The first link of a robot's leg hangs on the hip's pitch drive and carries the roll drive. The datum is the pitch drive's output face, on its axis.

- Pitch output: six M5 threads on a 40 mm circle, three 8 mm pins on a 40.8 mm circle, 2 mm proud. Peak 88 N m.
- Roll drive: 82 mm across, its axis pointing forward, 45.5 mm outward and 30 mm down. Its body runs from 26 mm ahead of the pitch axis to 33 mm behind it. Peak 139 N m. The next link turns on its output, with a flat back 27 mm ahead of the pitch axis.
- A 5 mm pin stands 3 mm out of that body toward the trunk, 9.5 mm ahead of the pitch axis.
- A cap 52 mm long closes over the drive from outside, with four M4 x 25 screws at 89 x 17 mm.
- A 6.4 mm cable comes out of the pitch axis and goes to the back of the roll drive.
- 8,000 a year; one version for both legs is wanted.

The roll drive's bore comes within 4.5 mm of the output face, so that is the hub's thickness. The screws go in from outside, through the open bore or past its upper edge, with sunk heads, before the drive is laid in.

The link is half of a split clamp, 52 mm wide, open to the outside. It is die-cast in A380, with the die opening along the pitch axis. The ways to the screws and a pocket are cored in that direction and keep the walls even. Bore, hub face, both ends and threads are machined.

The ends are milled to 52 mm over all, to clear the next link. The cast block is 54 mm wide at the hub, so its front would stand 27 mm ahead of the pitch axis, where the next link's back turns; near the hub the draft would leave a gap of less than 0.1 mm, which paint and casting tolerance use up. Milling gives a gap of 1 mm, and leaves over 2 mm of wall beside the pocket.

The three pins take the pitch torque: 88 / (3 × 0.0204) = 1.4 kN each, or 90 MPa on their 2 mm of depth, before the screws' friction helps.

Turned by half a turn, the link fits the other leg, but the roll drive's pin then lies at the other end. I drill a pin hole at both ends, and one die serves both. The cable crosses in a drilled 8.5 mm hole, wide enough for a rubber sleeve.

CAD program (CadQuery, mm):

```python
"""Hip pitch link."""

import math
import cadquery as cq

ROLL_OUT = 45.5
ROLL_DROP = 30
DRAFT = 1.5
STOCK = 0.5  # on cast faces that are machined
CLAMP_GAP = 0.6  # between a clamp's halves
SUNK_HEAD = 2.24  # ISO 10642, in diameters

# the large joint drive
D = 82
ORBIT = 20.4  # radius of the planets' centres
PIN = 8  # planet pins of the output stage, which also dowel the next link
KEY = 5  # locating pin
KEY_AT = 17.5
BOLT = 5
BOLT_CLEARANCE = 5.5  # ISO 273 medium
BOLT_CIRCLE = 40
HUB = 4.5  # thickness of the link that is bolted on
BAND_WALL = 4  # of the clamp round the housing
CLAMP_SCREW = 4
CLAMP_SPAN = 89
LUG = (8, 8)  # of the link: diameter, height

PLANETS, BOLTS = 3, 6
DOWEL_OUT = 2  # planet pins, beyond the output face
CLAMP_WIDTH, CLAMP_PITCH = 52, 17
CABLE_HOLE = 12  # in the hub of each link
CABLE_SLEEVE = 8.5
ROLL_FACE = 27  # output face of the hip roll drive
HEIGHT = 58


def across(y, z=0):
    """The plane through a point, square to Y."""
    return cq.Workplane(cq.Plane(origin=(0, y, z), xDir=(1, 0, 0), normal=(0, 1, 0)))


def pad(plane, width, height, radius, depth, draft=DRAFT):
    """A block with round corners that stands on the plane and narrows by the draft."""
    lean = depth * math.tan(math.radians(draft))
    foot = cq.Sketch().rect(width, height).vertices().fillet(radius)
    head = cq.Sketch().rect(width - 2 * lean, height - 2 * lean).vertices().fillet(radius - lean)
    return plane.placeSketch(foot, head.moved(cq.Location(cq.Vector(0, 0, depth)))).loft(ruled=True)


split = ROLL_OUT - CLAMP_GAP / 2
top = (CLAMP_SPAN + LUG[0]) / 2 - ROLL_DROP + 1.2
bottom = -(ROLL_DROP + 1)

# A link's half of the band, with its four lugs.
band = (
    cq.Workplane("YZ")
    .center(ROLL_OUT, -ROLL_DROP)
    .circle(D / 2 + BAND_WALL)
    .extrude(CLAMP_WIDTH / 2 + 2, both=True)
)
lugs = (
    cq.Workplane("XZ", origin=(0, split, -ROLL_DROP))
    .rarray(CLAMP_PITCH, CLAMP_SPAN, 2, 2)
    .circle(LUG[0] / 2)
    .extrude(LUG[1] + STOCK, taper=DRAFT)
)

link = (
    pad(across(-STOCK, (top + bottom) / 2), CLAMP_WIDTH + 2, top - bottom, 1.4, split + STOCK, 1)
    .union(pad(across(-STOCK), CLAMP_WIDTH - 6, HEIGHT, CLAMP_WIDTH / 2 - 4, HUB + STOCK))
    .union(band)
)

# both ends are milled to the clamp's width, clear of the next link's back
envelope = cq.Workplane("XY").box(CLAMP_WIDTH, split, 300, centered=(True, False, True))
link = link.intersect(envelope).union(lugs)

# Ways to the screws, and pockets that keep the walls even.
screws = (
    across(HUB)
    .polarArray(BOLT_CIRCLE / 2, 30, 360, BOLTS)
    .circle((SUNK_HEAD * BOLT + 0.6) / 2)
    .extrude(60, taper=-0.7)
)
link = link.cut(screws).cut(pad(across(HUB, -3), 47, 26, 5, 60, -0.7))

# the drive's seat
seat = (
    cq.Workplane("YZ")
    .center(ROLL_OUT, -ROLL_DROP)
    .circle(D / 2)
    .extrude(CLAMP_WIDTH / 2 + 2, both=True)
)
link = link.cut(seat)

# clamp screws: thread, then the tapping drill and its point
tap = (
    cq.Workplane("XZ")
    .polyline([(0, 0), (CLAMP_SCREW / 2, 0), (CLAMP_SCREW / 2, 10.5), (1.65, 10.5), (1.65, 12.6), (0, 13.59)])
    .close()
    .revolve(360, (0, 0), (0, 1))
    .val()
)
taps = (
    cq.Workplane("XZ", origin=(0, split, -ROLL_DROP))
    .rarray(CLAMP_PITCH, CLAMP_SPAN, 2, 2)
    .eachpoint(lambda loc: tap.moved(loc), useLocalCoordinates=True)
)
link = link.cut(taps)

# It has a hole for the drive's pin at each end, so that it serves on both sides.
key_out = ROLL_FACE - KEY_AT
link = (
    link.copyWorkplane(across(HUB + 1, -ROLL_DROP))
    .pushPoints([(-key_out, 0), (key_out, 0)])
    .hole(KEY + 0.1)
)

# Where the link is bolted to an output
dowels = (
    across(0)
    .polarArray(ORBIT, 0, 360, PLANETS)
    .circle((PIN + 0.1) / 2)
    .extrude(DOWEL_OUT + 0.5)
)
link = (
    link.cut(dowels)
    .copyWorkplane(across(HUB))
    .polarArray(BOLT_CIRCLE / 2, 30, 360, BOLTS)
    .cskHole(BOLT_CLEARANCE, SUNK_HEAD * BOLT, 90)
    .copyWorkplane(cq.Workplane("XZ"))
    .pushPoints([(0, 0)])
    .cskHole(CABLE_HOLE, CABLE_HOLE + 1, 90)
)

# Where the cable crosses to the back of the roll drive.
link = (
    link.copyWorkplane(cq.Workplane("YZ", origin=(CLAMP_WIDTH / 2 + 2, 0, 0)))
    .pushPoints([(10, 0)])
    .hole(CABLE_SLEEVE)
)

result = link
```
